The outer seal of a cable gland is a rubber sleeve that closes only a few millimetres. This insert adapts it to thinner cables; the fitter pulls it out by hand when the cable is thick.

Datum: flat back of the thrust ring behind the sleeve.

- Sleeve: bore 37.3 mm, from 0.7 to 11.7 mm ahead of the datum.
- Thrust ring: bore 37.5 mm.
- Recess behind the datum: 40.7 mm across, 1.8 mm deep, closed by a lip bored 37.5 mm. The insert must be held here, and 0.8 mm of the depth belongs to a second insert.
- Sheaths to seal: 30 to 34.5 mm. For still thinner cables the second insert goes inside this one and is made to suit.
- -65 to +130 °C, outdoors.
- 5,000 a year.

To come out by hand past a 37.5 mm lip, the insert has to fold, and to seal it has to follow the sleeve inward. Moulded silicone does both over the temperature range.

The outside is 37.3 mm, to fill the sleeve's bore. The inside is 34.8 mm, which passes the 34.5 mm sheath and closes by 4.8 mm on the 30 mm one. That leaves a wall of 1.25 mm.

The tube reaches 10 mm forward of the datum and ends 1.7 mm short of the sleeve's front. A flange 40.5 mm across and 0.8 mm thick sits in the recess. It is larger than the bores on both sides, which holds the liner in place as the cable slides through, and it leaves 1.0 mm of depth for the second insert's flange.

CAD program (CadQuery, mm):

```python
"""Large outer liner. The tube's front end is at z = 0 and z runs rearward: the datum, the thrust ring's flat back, is at z = 10."""

import cadquery as cq

OUTER_BORES = (37.3, 34.8, 30.3)
LINER_REACH = 10
FLANGE_D, FLANGE_L = 40.5, 0.8  # on each liner, shut in between thrust ring and the nut's lip


def liner(d, bore, reach):
    return (
        cq.Workplane("XY")
        .circle(d / 2)
        .extrude(reach)
        .faces(">Z")
        .workplane()
        .circle(FLANGE_D / 2)
        .extrude(FLANGE_L)
        .faces(">Z")
        .workplane()
        .hole(bore)
    )


result = liner(*OUTER_BORES[:2], LINER_REACH)
```
